- Closes one side face of a small satellite and carries a 10 g navigation antenna. Vacuum, full sun, 40 g at launch.
- Datum: body centre, x along, z across. Rails at z ±41.5; next cover ends at x -124.3; nothing beyond x 163.75.
- M2 threads in the frame: x -74, -68, -39, -21, -9, 9 at z ±37.5; (-91.5, -37.5), (-94.5, 37.5), (60, -16).
- Fittings screwed through it: M2 at (31, ±36), (-118.5, -36.5), (-106.5, -36.5); M2.5 at (142.5, ±36), (157.5, ±7).
- Antenna: four M2 on a 23 square about (-108, 17).
- Passing through: 3 mm strap bushes at (23, ±39), (-50, ±39); 8 mm lead bush at (152, 0); 6 mm square sensor at (-105, -13).
- Pressed in: 5.06 mm PTFE grommets at (-106, -29), (-108, 22).
- Fittings sit 1 mm above the frame.
- Two a year.

The cover carries almost nothing: the antenna pulls with 4 N at 40 g, and the heavier fittings are screwed through into the frame. Flat 5052 sheet, 1 mm thick, is enough and sets the fittings at their height. Laser cutting makes the whole outline and every hole without tooling, and paint finishes it for the sun.

The plate runs from x -123.7 to 163.5 and is 82.6 mm wide, which leaves 0.2 mm to each rail and 0.6 mm to the next cover. Screw holes are 2.2 and 2.7 mm. The two grommet holes are reamed to 5 mm, so that the 5.06 mm grommets press in. PTFE creeps and the press slackens, so the grommets are etched and staked with epoxy as well.

The strap bushes stand close to the long edges. A closed hole there would leave a strip of only 0.6 mm, so I cut four open notches, 3.4 mm wide. The sensor's window is 6.5 mm square and the lead bush's hole 8.5 mm, both with 0.25 mm of play all round.

CAD program (CadQuery, mm):

```python
"""Rear cover, which carries the navigation antenna. X and Y are the brief's x and z; Z runs outward from the frame's face"""

import math
from itertools import product as grid
import cadquery as cq

LENGTH = 340.5
SIDE = 100
RAIL = 8.5
FOOT = 6.75
RAIL_IN, BODY_END = SIDE / 2 - RAIL, LENGTH / 2 - FOOT
COVER = 1
SEAM_X, SEAM = -124, 0.6
COVER_SCREWS = [*grid((-74, -68, -39, -21, -9, 9), (-37.5, 37.5)), (-91.5, -37.5), (-94.5, 37.5), (60, -16)]
REST_PADS = [(31, -36), (31, 36)]
SUN_SIDE = (-105, -13)
SUN = 6
STRAP_X = (23, -50)
STRAP_Z = 39
PACK_HOLDER_AT = (-111, -36.5)
PACK_LEAD = (-106, -29)
CUTTER_BOARD = (-8.5, 11.5, -4.2, 4.2)
GUIDES = [(-6, 0), (6, 0)]
BUSH = (5, 2, 2.8)
TIE_BUSH = (3, 1.2, 2.5)
LEAD_BUSH = (8, 2.5, 7)
YOKE_X = 152
BRACKET_SCREWS = [(-36, -9.5), (36, -9.5), (-7, 5.5), (7, 5.5)]
GNSS_PATCH, GNSS_AT, GNSS_FEED = (30, 18), (-108, 17), (-108, 22)  # navigation antenna: sides of its plate and ceramic, its centre, its lead's hole
CLEAR = {2: 2.2, 2.5: 2.7, 3: 3.4}


def square(side):
    return [*grid((-side / 2, side / 2), repeat=2)]


def shifted(spots, to):
    return [(x + to[0], y + to[1]) for x, y in spots]


BRACKET_HOLES = [(YOKE_X + u, x) for x, u in BRACKET_SCREWS]
ANTENNA_TIE = (PACK_HOLDER_AT[0] - sum(CUTTER_BOARD[:2]) / 2, PACK_HOLDER_AT[1])
PACK_HOLDER_HOLES, STRAP_HOLES = shifted(GUIDES, ANTENNA_TIE), [*grid(STRAP_X, (-STRAP_Z, STRAP_Z))]
GNSS_HOLES = shifted(square(GNSS_PATCH[0] - 7), GNSS_AT)


def sun_window(at):
    return (
        cq.Workplane("XY", origin=(at[0], at[1], 0))
        .rect(SUN + 0.5, SUN + 0.5)
        .extrude(COVER)
        .edges("|Z")
        .fillet(0.5)
    )


cover_start = SEAM_X + SEAM / 2

cover = (
    cq.Workplane("XY")
    .box(BODY_END - cover_start, 2 * (RAIL_IN - 0.2), COVER, centered=(False, True, False))
    .translate((cover_start, 0, 0))
    .edges("|Z")
    .fillet(1)
)

cover = (
    cover.faces(">Z")
    .workplane(origin=(0, 0, 0))
    .pushPoints(COVER_SCREWS + REST_PADS + PACK_HOLDER_HOLES + GNSS_HOLES)
    .hole(CLEAR[2])
    .pushPoints(BRACKET_HOLES)
    .hole(CLEAR[2.5])
    .pushPoints([(YOKE_X, 0)])
    .hole(LEAD_BUSH[0] + 0.5)
    .pushPoints([PACK_LEAD, GNSS_FEED])
    .hole(BUSH[0])
    .pushPoints([(x, math.copysign(RAIL_IN, z)) for x, z in STRAP_HOLES])
    .slot2D(2 * (RAIL_IN - STRAP_Z) + TIE_BUSH[0] + 0.4, TIE_BUSH[0] + 0.4, 90)
    .cutBlind(-COVER)
    .cut(sun_window(SUN_SIDE))
)

result = cover
```
